- A clutch shoe swings on this pin, which hangs from a drive plate.
- Depths count down from the plate's underside.
- Drive plate: 2.5 mm thick, 6 mm hole. The pin stays in it for life.
- Shoe: 8.00 mm bore from 4.5 to 17 mm; it needs about 0.5 mm of end play.
- Side plate: 8.2 mm hole, from 17 to 18.2 mm. It ties the free ends of three such pins, must be kept on, and must come off for service.
- A moving sheave leaves room down to 24 mm.
- Worst load: 1,450 N sideways at 10.75 mm, at 8,000 rpm.
- Dry, hot and dusty.
- 300,000 a year, three in each clutch.

Once the side plate holds the free end, the shank's bending moment is at most 1,450 × 10.75 × 6.85/17.6 = 6.1 N·m. On a 7.92 mm shank that is 124 MPa. Soft C10C carries it, and it can be cold-headed and riveted, which suits 300,000 a year.

A 6 mm tail goes through the plate and is riveted to a 9 mm head. Below the plate, a 13 mm collar, 4 mm deep, steadies the pin against tipping and limits the shoe's end play to 0.5 mm. The shoe turns on the shank with 0.08 mm of play.

A groove of 6 mm diameter just below the side plate takes a standard E-clip, which comes off with a screwdriver. It lies outside the loaded length, so it does not weaken the pin in bending. The end is chamfered and stops at 20.4 mm. The groove is the only turned feature, and zinc plating follows before riveting.

The part in CadQuery (millimetres):

```python
"""Pivot pin."""

import cadquery as cq

EDGE = 0.5
PLATE_T = 2.5
PLATE_Z = 57
PIVOT_COLLAR_D = 13
PIVOT_HEAD_D = 9
RIVET_H, CROWN_D, CROWN_H = 0.8, 6, 0.4
PIVOT_D, PIVOT_PLAY, END_PLAY = 8, 0.08, 0.5
PIVOT_TAIL, PIVOT_END, PIVOT_ROOT = 6, 1.5, 0.3
SIDE_T = 1.2
CLIP_BORE = 6
CLIP_T = 0.7
CLIP_GROOVE_W = 0.75
SHOE_Z = 40
BOSS_H = 12.5
CLIP_Z = SHOE_Z - SIDE_T - CLIP_T
PIVOT_COLLAR_H = PLATE_Z - SHOE_Z - BOSS_H - END_PLAY
PIVOT_L = PLATE_Z - CLIP_Z + PIVOT_END

collar = (
    cq.Workplane("XY")
    .circle(PIVOT_COLLAR_D / 2)
    .extrude(-PIVOT_COLLAR_H)
    .edges("%CIRCLE")
    .fillet(EDGE)
)
shank = cq.Workplane("XY").circle((PIVOT_D - PIVOT_PLAY) / 2).extrude(-PIVOT_L)
root = cq.selectors.BoxSelector(
    (-PIVOT_D / 2, -PIVOT_D / 2, -PIVOT_COLLAR_H - 0.1),
    (PIVOT_D / 2, PIVOT_D / 2, -PIVOT_COLLAR_H + 0.1),
    boundingbox=True,
)
groove = (
    cq.Workplane("XY", origin=(0, 0, CLIP_Z - PLATE_Z))
    .circle(PIVOT_D / 2)
    .circle(CLIP_BORE / 2)
    .extrude(CLIP_GROOVE_W)
)
tail = cq.Workplane("XY").circle(PIVOT_TAIL / 2).extrude(PLATE_T)

# the head as riveted, with its raised middle
head = (
    cq.Workplane("XY", origin=(0, 0, PLATE_T))
    .circle(PIVOT_HEAD_D / 2)
    .extrude(RIVET_H)
    .faces(">Z")
    .edges()
    .fillet(EDGE)
)
crown = (
    cq.Workplane("XZ", origin=(0, 0, PLATE_T + RIVET_H))
    .polyline([
        (0, 0),
        (CROWN_D / 2, 0),
        (CROWN_D / 2 - 2 * CROWN_H, CROWN_H),
        (0, CROWN_H),
    ])
    .close()
    .revolve(360, (0, 0), (0, 1))
)

result = (
    collar.union(shank)
    .edges(root)
    .fillet(PIVOT_ROOT)
    .faces("<Z")
    .edges()
    .chamfer(EDGE)
    .cut(groove)
    .union(tail)
    .union(head)
    .union(crown)
)
```
